Back of a small folding quadcopter: it closes the body and keeps the four arms on their hinge posts. Heights are from the ground, x and y from the middle of the rotors, nose toward -x.

- Lower shell: seam at z 19.5. Its hollow posts at (±46, ±39.3) and (±27, ±15.2) are open at the top, 3.12 mm in bore, with floors at z 17.5 and 25.3. Screws 1.4 mm thick come up through those floors and stand 3.9 mm above them. On each flank, at x 14.5, it has the lower half of a boss 4 mm across with a 1.9 mm bore, centred on the seam.
- Arm rings, 8.8 mm across, turn on the outer posts. Their tops are at z 21.8 and need a face to run against. The arms, as wide and as high as their rings, stand out at 60 degrees to the body's length and fold through 120 degrees to lie along the flanks, the front ones aft and the rear ones forward. Each ends, 32 mm from its post, in a motor pod 23 mm across that stands higher than the back; folded, the pods lie at x ±14 and reach in to y ±27.8.
- Nose lens: 40.6 mm wide, top at z 25.3.
- Light board: upright behind the lens at x -55, 24 mm wide and 1 mm thick, top edge at z 24.8. It must be kept down from above.
- Power button: 9.2 mm cap at x 16.2, with a 3.4 mm neck aft to x 23. Its spring arm is fixed at x 33, top face z 26.8.
- Plugs and leads inside reach z 30 near (±14, ±13).
- Blades sweep overhead: stay below z 35.
- 1 m falls; 100,000 a year.

The blades leave room to z 35 and the leads need z 30, so the back is a shallow arc with its crown at 32.3 and a 1.1 mm skin. Its shoulders slope at 18 degrees. ABS, moulded with a straight pull, gives a tough skin with all bosses in one shot.

The screws come from below, so the back shows none. Eight 3 mm bosses drop into the lower shell's posts, where they also line up the halves. Each screw enters by 3.9 mm.

Round the four hinge bosses stand collars, 7.8 mm across, that end at z 21.9. They leave 0.1 mm over the arm's ring, so tightening the screw clamps shell to post and leaves the ring free.

The button's opening follows cap and neck with a 0.45 mm gap round the cap. A slim boss behind it takes the spring arm's screw.

CAD program (build123d, mm):

```python
"""Upper shell."""

import math
from functools import cache
from build123d import *

ROTOR_X, ROTOR_Y = 62, 67
ARM_ANGLE, ARM_LENGTH = 60, 32
HINGE_X = ROTOR_X - ARM_LENGTH * math.cos(math.radians(ARM_ANGLE))
HINGE_Y = ROTOR_Y - ARM_LENGTH * math.sin(math.radians(ARM_ANGLE))
CORNERS = {"front left": (-1, -1), "rear left": (1, -1), "rear right": (1, 1), "front right": (-1, 1)}
WALL, RIB = 1.1, 1.0
DRAFT, FINE_DRAFT = 1.2, 0.6  # outer walls; ribs, bosses and bores
SCREW_SHORT = 4
SCREW_LONG = 5
PILOT = 1.1
SKIN_BOSS = 3
SEAM = 19.5
CROWN = 32.3
BACK_RADIUS, CROWN_X = 570, -1
CREASE_Y, CREASE_DROP, SHOULDER_ANGLE, CREASE_RADIUS, RIM_BLEND = 15.3, 0.4, 18, 5, 0.6
NOSE_X, NOSE_RADIUS, TAIL_X, TAIL_RADIUS = -66, 85, 58, 82
WAIST = [(-6.9, 21.4), (44, 19.5), (62, 14.8)]
RIM = [(-68, 13.9), (-54, 24.5), (-13.5, 27.4), *WAIST]
FLANK = [(-61, 13.2), (-51.8, 22.4), (-8, 22.4), *WAIST]
NOSE_LEAN = 14
CHEEK_LEAN = 10
BEVEL_Z, TAIL_BEVEL, QUARTER_BEVEL = 23.5, 31, 14
BUTTON_X, BUTTON_D, BUTTON_GAP, BUTTON_NECK, NECK_END = 16.2, 9.2, 0.45, 3.4, 23
SPRING_Z = 25.8
BUTTON_SCREW_X = 33
PORT_X, PORT_Y, PORT_D, PORT_BORE = 14.5, 22.4, 4, 1.9  # the small boss in each flank
LENS_Z, LENS_TOP, LENS_HALF = 14.6, 25.3, 20.3
SHELL_SCREW = (27, 15.2)
HINGE_SEAT, BODY_SEAT = 16.4, 24.2  # the seats of the screws in the hinges and in the body
ROOT = [(-31, 9.2), (0.3, 7), (4.5, 4.1)]
ROOF_Z, ROOF_RISE, ROOF_FALL = 24.2, 3, 6  # ridge over the hinge; degrees toward the body and to the sides
ROOF_EDGE, ROOF_FACET = 0.6, 0.55
LINK_TOP = 21.8
LINK_HALF = 4.4
JAW_PLAY = 0.1
RING_BORE = 5.3
SHOULDER = [(0, -3), (0, -6.8), (0.5, -6.8), (4.2, -4.2), (4.2, -3)]  # the open arm butts against the end of the root's outer wall, in the lower shell
CLAMP_SCREW, CLAMP_Z = (-50.3, 13.2), LENS_Z + WALL
LIGHT_X = -55.4
LIGHT_H = 8


def tan(angle):
    return math.tan(math.radians(angle))


def both(half):
    """A whole outline from its half at +y."""
    return [*half, *((x, -y) for x, y in reversed(half))]


def four(x, y):
    return [(sx * x, sy * y) for sx, sy in CORNERS.values()]


def block(outline, z0, z1, lean=0, at=None, inside=0):
    """A drafted prism. The outline holds at height at; going up, each side leans in by its lean; inside moves all sides in."""
    leans = lean if isinstance(lean, list) else [lean] * len(outline)
    sides = list(zip(outline, outline[1:] + outline[:1]))
    turn = math.copysign(1, sum(a[0] * b[1] - a[1] * b[0] for a, b in sides))
    inward = [Vector(turn * (a[1] - b[1]), turn * (b[0] - a[0])).normalized() for a, b in sides]

    def level(z):
        by = [(z - (z0 if at is None else at)) * tan(a) + inside * math.hypot(1, tan(a)) for a in leans]
        corners = []
        for k, (x, y) in enumerate(outline):
            m, n = inward[k - 1], inward[k]
            sine = m.cross(n).Z
            corners.append((x + (by[k - 1] * n.Y - by[k] * m.Y) / sine, y + (by[k] * m.X - by[k - 1] * n.X) / sine, z))
        return corners

    low, high = level(z0), level(z1)
    walls = [[low[k - 1], low[k], high[k], high[k - 1]] for k in range(len(outline))]
    return Solid(Shell([Face(Wire.make_polygon(corners)) for corners in (low, high, *walls)]))


def rib(xs, ys, root, tip, draft=FINE_DRAFT):
    """A box that has its size at height tip and thickens toward height root."""
    outline = [(xs[0], ys[0]), (xs[1], ys[0]), (xs[1], ys[1]), (xs[0], ys[1])]
    return block(outline, min(root, tip), max(root, tip), draft if tip > root else -draft, at=tip)


def peg(at, d, root, tip, draft=FINE_DRAFT):
    """A round boss or core pin that is d across at height tip and thickens toward height root."""
    place = Plane((*at, tip), x_dir=(0, -1, 0) if math.hypot(*at) > 20 else (1, 0, 0), z_dir=(0, 0, root - tip))
    height = abs(root - tip)
    return Solid.make_cone(d / 2, d / 2 + height * tan(draft), height, place) if draft else Solid.make_cylinder(d / 2, height, place)


def arc_wall(x, radius, lean, at, inside=0):
    """All that lies behind the curved nose (x < 0) or ahead of the curved tail."""
    radii = [radius - (z - at) * tan(lean) - inside * math.hypot(1, tan(lean)) for z in (0, CROWN + 2)]
    return Solid.make_cone(*radii, CROWN + 2, Plane((x - math.copysign(radius, x), 0, 0), x_dir=(0, 1, 0), z_dir=(0, 0, 1)))


def at_corners(shape):
    """Four copies of a feature that is drawn at the rear right corner."""
    pair = [shape, shape.mirror(Plane.XZ)]
    return pair + [s.rotate(Axis.Z, 180) for s in pair]


def both_sides(shape):
    return [shape, shape.mirror(Plane.XZ)]


ROOT_PLACE = Location((HINGE_X, HINGE_Y, 0), (0, 0, ARM_ANGLE))


@cache
def under_back(depth):
    """All that lies more than depth under the back: an arc lengthwise, with a low crown and sloping shoulders."""
    top, reach = BACK_RADIUS - depth, 20
    crease, edge = top - CREASE_DROP, top - CREASE_DROP - reach * tan(SHOULDER_ANGLE)
    with BuildPart() as back:
        with BuildSketch(Plane.YZ.rotated((0, -9, 0))) as section:
            with BuildLine():
                ThreePointArc((-CREASE_Y, crease), (0, top), (CREASE_Y, crease))
                Polyline((CREASE_Y, crease), (CREASE_Y + reach, edge), (CREASE_Y + reach, top - 40), (-CREASE_Y - reach, top - 40), (-CREASE_Y - reach, edge), (-CREASE_Y, crease))
            make_face()
            fillet(section.vertices().group_by(Axis.Y)[-1], CREASE_RADIUS - depth)
        revolve(axis=Axis.Y, revolution_arc=18)
    return back.part.moved(Location((CROWN_X, 0, CROWN - BACK_RADIUS)))


def flank_leans(front, rear):
    half = [-CHEEK_LEAN, front, rear, rear, rear]
    return [*half, rear, *reversed(half), -NOSE_LEAN]


@cache
def tail_bevels(inside):
    """All that the upper shell's tail and its two bevelled quarters leave standing."""
    (x0, y0), (x1, y1) = WAIST[1:]
    quarters = [(-80, y0 + (y0 - y1) * (x0 + 80) / (x1 - x0)), (x1, y1)]
    with BuildPart() as keep:
        add(block(both(quarters), SEAM - 2, CROWN + 1, QUARTER_BEVEL, BEVEL_Z, inside - 0.05))
        add(arc_wall(TAIL_X, TAIL_RADIUS, DRAFT, SEAM, inside), mode=Mode.INTERSECT)
        add(arc_wall(TAIL_X, TAIL_RADIUS, TAIL_BEVEL, BEVEL_Z, inside), mode=Mode.INTERSECT)
    return keep.part


@cache
def canopy(inside=0, depth=0):
    """The back with its wings, run straight down to the seam."""
    with BuildPart() as solid:
        add(block(both(RIM), SEAM, CROWN + 1, DRAFT, SEAM, inside))
        for limit in (arc_wall(NOSE_X, NOSE_RADIUS, DRAFT, SEAM, inside), tail_bevels(inside), under_back(depth)):
            add(limit, mode=Mode.INTERSECT)
        if not depth:
            back = solid.faces().filter_by(lambda f: f.normal_at().Z > 0.8)
            fillet([e for e in back.edges() if sum(e in f.edges() for f in back) == 1], RIM_BLEND)
    return solid.part


@cache
def root_top(inside):
    """The roofed upper half of the rear right root."""
    half, u0, u1 = 12, ROOT[-1][0] + 2, ROOT[0][0] - 2
    ridge = ROOF_Z - u0 * tan(ROOF_RISE) - inside
    eave = ridge - half * tan(ROOF_FALL)
    gable = Face(Wire.make_polygon([(u0, -half, 0), (u0, half, 0), (u0, half, eave), (u0, 0, ridge), (u0, -half, eave)]))
    with BuildPart() as root:
        add(block(both(ROOT), SEAM - bool(inside), CROWN, DRAFT, SEAM, inside))
        add(Solid.extrude(gable, (u1 - u0, 0, (u0 - u1) * tan(ROOF_RISE))), mode=Mode.INTERSECT)
        if not inside:
            chamfer([e for e in root.edges() if e.bounding_box().min.Z > SEAM + 1 and e.center().X > ROOT[0][0] + 2 and abs(e.center().Y) > 1], ROOF_EDGE)
            corner, way = Vector(*ROOT[1], ROOF_Z - ROOT[1][1] * tan(ROOF_FALL) - ROOF_FACET), Vector(ROOT[2]) - Vector(ROOT[1])
            facet = Plane(corner, z_dir=way.normalized().rotate(Axis.Z, 90) + Vector(0, 0, 3))
            add(both_sides(Solid.make_cylinder(8, 4, facet)), mode=Mode.SUBTRACT)
    return root.part.moved(ROOT_PLACE)


def plinths(inside):
    """The blocks that carry the front roots up into the wings."""
    plinth = block(both(ROOT), SEAM, CROWN, DRAFT if inside else -DRAFT, SEAM, inside + 0.2 if inside else -0.3).moved(ROOT_PLACE).mirror(Plane.YZ)
    return both_sides(plinth & block(both(RIM), SEAM, CROWN + 1, DRAFT, SEAM, inside))


def arm_sweep(z0, z1, play, lean):
    """The room in the rear right root that its arm swings through. The lower shell's walls stop the arm, open and folded; this shell's stand back from it by play."""
    out, along, half = Vector(1, 0).rotate(Axis.Z, ARM_ANGLE), Vector(-1, 0), LINK_HALF + play
    aside, stop = out.rotate(Axis.Z, -90) * 9, out * (SHOULDER[0][0] - play)
    corners = [stop, stop + aside, aside + out * 12, Vector(0, 16), along * 16 + Vector(0, 4), along * 16 + Vector(0, -half), Vector(-1, -half)]
    return block([(HINGE_X + p.X, HINGE_Y + p.Y) for p in corners], z0, z1, lean)


def ports(d=PORT_D, length=2.4):
    """The small boss on the seam of each flank, or its bore."""
    return both_sides(Solid.make_cylinder(d / 2, length, Plane((PORT_X, PORT_Y, SEAM), x_dir=(1, 0, 0), z_dir=(0, -1, 0))))


@cache
def upper_hull(inside):
    """The upper shell without its wings: the outside, or the room at that distance inside it."""
    with BuildPart() as hull:
        add(block(both(FLANK), SEAM - bool(inside), CROWN + 1, DRAFT if inside else flank_leans(-DRAFT, DRAFT), SEAM, inside))
        add(plinths(inside))
        add(tail_bevels(inside), mode=Mode.INTERSECT)
        add(under_back(inside or RIM_BLEND + 0.1), mode=Mode.INTERSECT)
        add(at_corners(root_top(inside)))
    return hull.part


SHELL_SCREWS = [(at, seat) for spot, seat in (((HINGE_X, HINGE_Y), HINGE_SEAT), (SHELL_SCREW, BODY_SEAT)) for at in four(*spot)]
BUTTON_Z = CROWN - (BUTTON_X - CROWN_X) ** 2 / (2 * BACK_RADIUS)
LIGHT_Z = CLAMP_Z + WALL


def keyhole(z, gap):
    """The power button with its neck, in plan."""
    with BuildSketch(Plane.XY.offset(z)) as outline:
        with Locations((BUTTON_X, 0)):
            Circle(BUTTON_D / 2 + gap)
            Rectangle(NECK_END - BUTTON_X + gap / 4, BUTTON_NECK + 2 * gap, align=(Align.MIN, Align.CENTER))
    return outline.sketch


with BuildPart() as fittings:
    add([peg(at, SKIN_BOSS, CROWN, seat + WALL) for at, seat in SHELL_SCREWS])
    for at in four(HINGE_X, HINGE_Y):  # thrust collars over the arms' rings
        add(peg(at, 2 * LINK_HALF - 1, CROWN, LINK_TOP + JAW_PLAY) - peg(at, RING_BORE, LINK_TOP, CROWN))
    add(peg((BUTTON_SCREW_X, 0), SKIN_BOSS, CROWN, SPRING_Z + RIB))
    add(both_sides(rib((LIGHT_X - 1, LIGHT_X + 2), (6, 6.7), CROWN, LIGHT_Z + LIGHT_H + 0.1)))  # these keep the light board down
with BuildPart() as brow:  # the hollow behind the brow over the lens
    add(block(both(FLANK), LENS_TOP, CROWN, DRAFT, LENS_TOP, WALL).moved(Location((-(LENS_TOP - SEAM) * tan(NOSE_LEAN), 0, 0))))
    add(rib((NOSE_X, CLAMP_SCREW[0]), (-LENS_HALF + 0.5, LENS_HALF - 0.5), LENS_TOP, CROWN), mode=Mode.INTERSECT)
    add(under_back(WALL), mode=Mode.INTERSECT)
with BuildPart() as shell:
    add(canopy())
    add(under_back(WALL), mode=Mode.SUBTRACT)
    add(upper_hull(0))
    add([p.split(Plane.XY.offset(SEAM)) for p in ports()])
    add([upper_hull(WALL), brow.part, *ports(PORT_BORE, 4)], mode=Mode.SUBTRACT)
    add(at_corners(arm_sweep(SEAM - 1, LINK_TOP + 2 * JAW_PLAY, 0.15, 0)), mode=Mode.SUBTRACT)
    add(rib((NOSE_X, CLAMP_SCREW[0]), (-LENS_HALF - 0.3, LENS_HALF + 0.3), SEAM - 1, LENS_TOP + 0.1), mode=Mode.SUBTRACT)
    add(fittings.part & (upper_hull(WALL / 2) + rib((-60, 55), (-50, 50), SEAM, HINGE_SEAT, 0)))
    add([peg(at, PILOT - 0.05, seat + WALL, seat + SCREW_LONG + (0.7 if seat > SEAM else 1.5)) for at, seat in SHELL_SCREWS], mode=Mode.SUBTRACT)
    add(peg((BUTTON_SCREW_X, 0), PILOT - 0.05, SPRING_Z + RIB, SPRING_Z + SCREW_SHORT + 0.5), mode=Mode.SUBTRACT)
    extrude(keyhole(BUTTON_Z - 2 * WALL, BUTTON_GAP), 3 * WALL, mode=Mode.SUBTRACT)

result = shell.part
```
